One side of the fork that holds a robot's elbow; it also leads the cables past the joint. Datum: the elbow axis and the flat seat on the upper arm, outboard positive.
- Seat: about 110 mm wide, from 112 to 225 mm below the axis. It has an 84 × 44 mm window, centred 184 mm below the axis, for nine cables and tubes up to 5 mm thick.
- Elbow shaft: Ø65, hollow, ending at +7 mm. It runs in a ball bearing 65 × 85 × 10 and a lip seal 65 × 85 × 8, seal inboard.
- The elbow's side swings past at −15 mm, and the shaft's flange, Ø92, at −13 mm.
- Load on the bearing: about 500 N in any direction square to the axis.
- Inside is purge air, outside solvent mist. It runs at up to 60 °C.
- It is fitted last, with the cables already threaded, and must come off for repairs without losing alignment.
- 200 a year.

The part is a bearing bracket and an air-tight cable duct in one, so it is a hollow box with two openings, one at the window and one at the bearing. Sand-cast A356 forms that on one core at 200 a year. Its roof is 4 mm thick and rises to about 36 mm, which gives the cables room to turn.

The bearing boss reaches 12 mm inboard of the seat and clears the elbow's side by 3 mm and the shaft's flange by 1 mm. Its bore is 0.06 mm under the ring at nominal size: over 40 K, aluminium outgrows steel by 85 × 11e-6 × 40 = 0.04 mm, so such a ring stays tight. But the bore may be 0.035 mm larger and the ring 0.015 mm smaller, which leaves a grip of 0.01 mm cold and a gap of 0.03 mm at 60 °C. The fit alone would not hold every ring, so each goes into the warmed casting with bearing-retaining compound, which sets while both are held at 60 °C. It then fills the gap at its widest, well under the 0.1 mm that such compounds bridge, and cooling only squeezes it. The load puts 500 / (85 × 10) = 0.6 MPa on it, and a medium-strength grade bears several. That grade also lets a worn bearing be drawn from the heated arm.

The seat is metal to metal, because a gasket in the joint would let the axis shift. The gasket lies in a 0.8 mm recess round the window instead. Two Ø5 dowels, 103 mm apart, restore alignment. The load's 172 mm lever puts about 0.8 kN on each, plus a direct share. Four M5 screws, reached from outside, clamp the joint.

CAD program (CadQuery, mm):

```python
"""Support arm, drawn in the upper arm's frame: the elbow axis runs along y at x = 0, z = 400, the seat lies at y = -68, and outboard is -Y."""

import math
import cadquery as cq

ARM_LENGTH = 400
STOCK = 2  # on cast faces that are machined
DRAFT = math.tan(math.radians(1.2))
LEAD_IN = 0.5
SHRINK_FIT = 0.06  # off a bore that grips a large bearing, which makes it P7: the ring goes into the warmed casting with retaining compound that sets at 60 °C, as the loosest would slip without it when the casting runs warm
SEATED = 0.8
CLEARANCE = 5.5
DRILL_POINT = 140

COVER_WALL = 4
J3_AT = (0, ARM_LENGTH)
FORK = [(-51, 181, 7), (-6, 236, 60), (52, 202, 7), (*J3_AT, 49)]
FORK_GAP = 56
SUPPORT_SEAT = -68
SUPPORT_GRIP = 17
SUPPORT_SCREWS = [(47, 271), (51, 203), (-50, 183), (-48, 253)]
SUPPORT_PINS = [(50.5, 237), (-50.5, 218)]
SEAL_WIDTH = 8
J3_BEARING = (65, 85, 10)
SUPPORT_CROWN = [(160, 31, 7), (230, 36, 7), (290, 36, 7), (370, 32, 7), (460, 26, 7)]


def over_seat(height):
    """A workplane at a height over the seat, outboard. Points on it are (x, z)."""
    return cq.Workplane("XZ", origin=(0, SUPPORT_SEAT - height, 0))


def polar(r, angle, centre=(0, 0)):
    return centre[0] + r * math.cos(math.radians(angle)), centre[1] + r * math.sin(math.radians(angle))


def arcs(corners, inset=0):
    """Centre, radius, first angle and sweep of each corner of an outline that is moved in by inset."""
    ways = []
    for (u0, v0, r0), (u1, v1, r1) in zip(corners, corners[1:] + corners[:1]):
        ways.append(math.degrees(math.atan2(v1 - v0, u1 - u0) - math.acos((r0 - r1) / math.hypot(u1 - u0, v1 - v0))))
    found = []
    for (u, v, r), first, last in zip(corners, ways[-1:] + ways, ways):
        sweep = (last - first) % 360
        kept = max(r - inset, min(r, 3))
        centre = polar((r - inset - kept) / math.cos(math.radians(sweep / 2)), first + sweep / 2, (u, v))
        found.append((centre, kept, first, sweep))
    return found


def outline(corners, inset=0, height=0):
    """An outline is a list of circles (x, z, r), anticlockwise, with tangents between them."""
    spots = [[polar(r, first + sweep * k / 2, centre) for k in range(3)] for centre, r, first, sweep in arcs(corners, inset)]
    wire = over_seat(height).moveTo(*spots[0][0]).threePointArc(*spots[0][1:])
    for start, middle, end in spots[1:]:
        wire = wire.lineTo(*start).threePointArc(middle, end)
    return wire.close()


def slab(corners, *levels):
    """The body through an outline at several levels, each (height over the seat, inset)."""
    wires = [outline(corners, inset, height).val() for height, inset in levels]
    return cq.Workplane(obj=cq.Solid.makeLoft(wires, True))


def crown(rows, half, wall=0):
    """All that lies under a domed roof. rows: (place along the arm, height in the middle, drop at half to each side)."""
    wires = []
    for z, high, drop in rows:
        top = SUPPORT_SEAT - (high - wall)
        wires.append(
            cq.Workplane("XY", origin=(0, 0, z))
            .moveTo(-half, top + drop)
            .threePointArc((0, top), (half, top + drop))
            .lineTo(half, SUPPORT_SEAT + 40)
            .lineTo(-half, SUPPORT_SEAT + 40)
            .close()
            .val()
        )
    return cq.Workplane(obj=cq.Solid.makeLoft(wires, False))


def lathe(points, x, y, z):
    """The body of revolution about the y direction through (diameter, height over y)."""
    return (
        cq.Workplane("XY", origin=(x, y, z))
        .polyline([(d / 2, h) for d, h in points])
        .close()
        .revolve(360, (0, 0), (0, 1))
    )


def window(low, high, margin=0):
    return (
        over_seat(low)
        .center(0, 216)
        .rect(84 + 2 * margin, 44 + 2 * margin)
        .extrude(high - low)
        .edges("|Y")
        .fillet(9 + margin)
    )


# The casting's outer skin, with the bearing boss
boss_length = -SUPPORT_SEAT - STOCK - FORK_GAP
boss = cq.Solid.makeCone(
    48.5,
    48.5 - DRAFT * boss_length,
    boss_length,
    cq.Vector(0, SUPPORT_SEAT + STOCK, ARM_LENGTH),
    cq.Vector(0, 1, 0),
)
skin = (
    slab(FORK, (-STOCK, 0), (40, 3))
    .intersect(crown(SUPPORT_CROWN, 66))
    .edges()
    .filter(lambda e: e.BoundingBox().ymax < SUPPORT_SEAT - 12)
    .fillet(4.5)
    .union(cq.Workplane(obj=boss))
)

# The room inside, around the screw and pin posts
room = (
    slab(FORK, (4.5, 5), (40, 7.5))
    .intersect(crown(SUPPORT_CROWN, 66, COVER_WALL))
    .cut(over_seat(0).pushPoints(SUPPORT_SCREWS).circle(10).extrude(40))
    .cut(over_seat(0).pushPoints(SUPPORT_PINS).circle(6.5).extrude(14))
    .cut(over_seat(0).pushPoints([J3_AT]).circle(48).extrude(8))
    .union(window(-STOCK - 1, 6))
    .union(over_seat(-16).pushPoints([J3_AT]).circle(39.5).extrude(26))
)

arm = skin.cut(room)

# The seat is faced up to z = 310, with a shallow recess around the window
arm = arm.cut(over_seat(-STOCK - 1).center(0, 235).rect(144, 150).extrude(STOCK + 1))
arm = arm.cut(window(-0.5, SEATED, 4))

# Bearing bore, finished to size and with a lead-in at the face
bore = J3_BEARING[1] - SHRINK_FIT
mouth = bore + 2 * LEAD_IN + 0.2
depth = SEAL_WIDTH + J3_BEARING[2]
arm = arm.cut(
    lathe(
        [(0, 0.5), (mouth, 0.5), (mouth, 0.1), (bore, -LEAD_IN), (bore, -depth), (0, -depth)],
        0, -FORK_GAP, ARM_LENGTH,
    )
)

# Pin holes, drilled 4.8 and reamed to 5 H7
tip = 2.4 / math.tan(math.radians(DRILL_POINT / 2))
for x, z in SUPPORT_PINS:
    arm = arm.cut(
        lathe(
            [(0, 0.5), (5, 0.5), (5, -8.5), (4.8, -8.5), (4.8, -10), (0, -10 - tip)],
            x, SUPPORT_SEAT, z,
        )
    )

# Recesses for the screw heads, open to the nearest flank
_, _, right, sweep = arcs(FORK)[-1]
for x, z in SUPPORT_SCREWS:
    edge = polar(6, right if x > 0 else right + sweep, (x, z))
    arm = arm.cut(outline([(x, z, 6), (*edge, 6.5)], height=SUPPORT_GRIP).extrude(21))

arm = arm.cut(over_seat(-1).pushPoints(SUPPORT_SCREWS).circle(CLEARANCE / 2).extrude(SUPPORT_GRIP + 1.5))

result = arm
```
